- Supports the free end of a horizontal ball screw that runs beside a machine's beam, and takes the carriage's end buffer.
- Datum: the screw's axis. The beam's side face is 30 mm away; its milled end face carries the piece.
- Three M8 threads in the beam's end: 48 mm from the axis, at heights -100, 0 and 100.
- Bearing 6203 (17 x 40 x 12) on the screw's journal. The screw grows with heat, so the bearing must slide 1.5 mm each way. Behind it the screw is 22 mm across.
- A cap with a 1.5 mm nose closes the outer side: two M4 screws, 24.5 mm above and below the axis.
- A rubber buffer with an M6 stud faces the carriage, 58 mm above the axis. A runaway drive pushes on it with 4 kN, away from the beam.
- 40 a year.

The block hangs a bearing 30 mm outside the beam, so it is a thick plate loaded in bending. I laser cut 20 mm 6061-T6, then bore the seat; the other holes follow from the same side. It is anodised with the seat masked.

The bore is 40 mm wide and 16.5 mm deep. With the cap's nose at 1.5 mm, a 12 mm bearing has 3 mm to spare, 1.5 mm each way. A 33 mm opening passes the screw and leaves a shoulder behind the outer ring.

The plate is 92 x 280 mm to reach all three M8 screws. Their heads sink 8.5 mm.

The buffer decides the strength. 4 kN x 48 mm = 192 N m at the screw line, where 235 mm of width is left beside the heads: 192,000 / (235 x 20² / 6) = 12 N/mm². The plate pries on its edge 12 mm behind the screws, so together they hold 4 x 60 / 12 = 20 kN. The buffer sits 58 mm off the middle screw, so the one nearest to it takes about 12.5 kN, which an M8 screw of class 8.8 holds.

The model, in FreeCAD:

```python
"""Y tail block, drawn lying on its outer side: z runs along the screw's axis toward the carriage, y is up, and the beam is on the -x side."""

import math
import FreeCAD as App
import Part
from FreeCAD import Vector

DOWN = Vector(0, 0, -1)


def row(count, pitch, middle=0):
    return [middle + (k - (count - 1) / 2) * pitch for k in range(count)]


def grid(us, vs):
    return [(u, v) for u in us for v in vs]


def ring(diameter, angles=(45, 135, 225, 315)):
    return [(diameter / 2 * math.cos(math.radians(a)), diameter / 2 * math.sin(math.radians(a))) for a in angles]


PITCH = {3: 0.5, 4: 0.7, 5: 0.8, 6: 1, 8: 1.25, 10: 1.5, 12: 1.75, 16: 2, 24: 3}
CLEAR = {3: 3.4, 4: 4.5, 5: 5.5, 6: 6.6, 8: 9, 10: 11}
SINK = {5: 10, 6: 11, 8: 15}
LEAD_IN = 0.5
BEAM_W = 200
END_BLOCK_XS, END_BLOCK_H, END_BLOCK_SCREWS = (-162, -70), 280, grid([-82], row(3, 100))
SCREW_OFF = 30
BEARING_D = 40
BEARING_W = 12
SHOULDER_D = 33
TAIL_T = 20
TAIL_Z = 3
TAIL_FLOAT = 1.5
CAP_HOLES = ring(49, (90, 270))
TAIL_BORE = TAIL_Z + BEARING_W + TAIL_FLOAT
Y_BUFFER_DZ = 58
Y_SCREW_X = -BEAM_W / 2 - SCREW_OFF


def holes(shape, way, points, diameter, depth):
    """Holes from the face that looks that way."""
    for p in points:
        shape = shape.cut(Part.makeCylinder(diameter / 2, depth, Vector(*p), -way))
    return shape


def tapped(shape, way, points, size, depth):
    """Blind threads, with the tap drill's run-out under them."""
    shape = holes(shape, way, points, size - PITCH[size], depth + 2 * PITCH[size])
    return holes(shape, way, points, size, depth)


def sunk(shape, way, points, size, depth, through):
    """Clearance holes that sink a cap screw's head."""
    shape = holes(shape, way, points, CLEAR[size], through)
    return holes(shape, way, points, SINK[size], depth)


def tail_seat(block):
    """The floating bearing's seat and its cap's threads, from the underside of a block."""
    block = holes(block, DOWN, [(0, 0, 0)], BEARING_D, TAIL_BORE)
    block = holes(block, DOWN, [(0, 0, 0)], SHOULDER_D, TAIL_T)
    block = tapped(block, DOWN, [(x, y, 0) for x, y in CAP_HOLES], 4, 13)
    return block.cut(Part.makeCone(BEARING_D / 2 + LEAD_IN, BEARING_D / 2, LEAD_IN))


block = Part.makeBox(
    END_BLOCK_XS[1] - END_BLOCK_XS[0], END_BLOCK_H, TAIL_T,
    Vector(Y_SCREW_X - END_BLOCK_XS[1], -END_BLOCK_H / 2, 0),
)
block = block.makeFillet(4, [e for e in block.Edges if abs(e.BoundBox.ZLength - TAIL_T) < 0.01])
block = holes(block, DOWN, [(0, Y_BUFFER_DZ, 0)], 6, TAIL_T)
block = tail_seat(block)
block = sunk(block, DOWN, [(Y_SCREW_X - x, z, 0) for x, z in END_BLOCK_SCREWS], 8, 8.5, TAIL_T)

result = block.removeSplitter()
Part.show(result)
```
